- Needed: 1,000 a year, two per transformer tank.
- It forms the top edge of the tank's 570 mm wide end, where the bolted cover seals.
- Datum: the inner face of the end wall, and the rim's top face.
- The 1.5 mm wall's top edge lies 62 mm down; its cooling fins start 72 mm down.
- The cover gasket lies from 2.5 mm inside the datum to 9.5 mm outside. It is nitrile of 60 Shore A, 8 mm thick, and the bolts squeeze it to 6 mm. A 6 mm thick stop bar beside it reaches 37 mm out and is welded down along its outer edge.
- Seven M10 cover bolts stand 23 mm out, from −308 to 308 mm about the centre. The end two are at the tank's corners, shared with the long sides' rims.
- The cover's turned-down lip has its inner face 49 mm out.
- Fault pressure pulls each bolt up with 450 N.
- Oil inside, rain outside.

This edge needs a flat sealing land, a bolting flange and a leg to join the wall. A steel angle gives all three, so I saw it from 70 × 45 × 5 mm stock in S235.

The 70 mm leg stands just inside the wall and overlaps it by 8 mm for the weld, ending 2 mm above the fins. Its heel puts solid metal under the gasket's inner edge. The flange reaches 40 mm out. That leaves 3 mm beyond the stop bar for its weld and 9 mm to the cover's lip.

The ends are mitred at 45°, 650 mm apart at the outer edge. The corner bolts fall exactly on the mitres, so half of each corner hole lies in this piece. All the 12 mm holes are therefore drilled after the rim is welded.

The gasket, squeezed by a quarter, pushes back with about 2 MPa, which is 2 × 12 × 102.7 = 2,465 N for each bolt. Fault pressure makes it 2,915 N. The gasket's middle lies 3.5 mm out, so its push has a lever of 19.5 mm to the bolts. At the leg, push and pressure together bend the flange by about (2,465 × 19.5 + 450 × 23) / (102.7 × 5² / 6) = 137 MPa, and S235 yields at 235 MPa.

The part in FreeCAD (millimetres):

```python
"""End rim."""

import FreeCAD as App
import Part
from FreeCAD import Vector

TANK_W = 570
RIM_H, RIM_W, RIM_T = 70, 45, 5
RIM_OUT = RIM_W - RIM_T
BOLT_OUT = 23
END_BOLTS = 7
BOLT_HOLE = 12
BOLT_Y = TANK_W / 2 + BOLT_OUT
END_ROW = [BOLT_Y * (2 * k / (END_BOLTS - 1) - 1) for k in range(END_BOLTS)]


def outline(points):
    """A closed outline."""
    return Part.Face(Part.makePolygon(points + points[:1]))


side = TANK_W
holes = END_ROW

inner, outer = side / 2 - RIM_T, side / 2 + RIM_OUT
section = [(-RIM_T, 0), (-RIM_T, -RIM_H), (0, -RIM_H), (0, -RIM_T), (RIM_OUT, -RIM_T), (RIM_OUT, 0)]
rim = outline([Vector(-outer, y, z) for y, z in section]).extrude(Vector(2 * outer, 0, 0))

plan = [(-inner, -RIM_T), (inner, -RIM_T), (outer, RIM_OUT), (-outer, RIM_OUT)]
rim = rim.common(outline([Vector(x, y, -RIM_H) for x, y in plan]).extrude(Vector(0, 0, 2 * RIM_H)))

# The end holes are cut open by the mitres; their seams are turned to the open side
bolts = [
    Part.makeCylinder(BOLT_HOLE / 2, RIM_T + 2, Vector(x, BOLT_OUT, -RIM_T - 1)).rotated(
        Vector(x, BOLT_OUT, 0), Vector(0, 0, 1), -90
    )
    for x in holes
]
rim = rim.cut(bolts)

result = rim
Part.show(result)
```
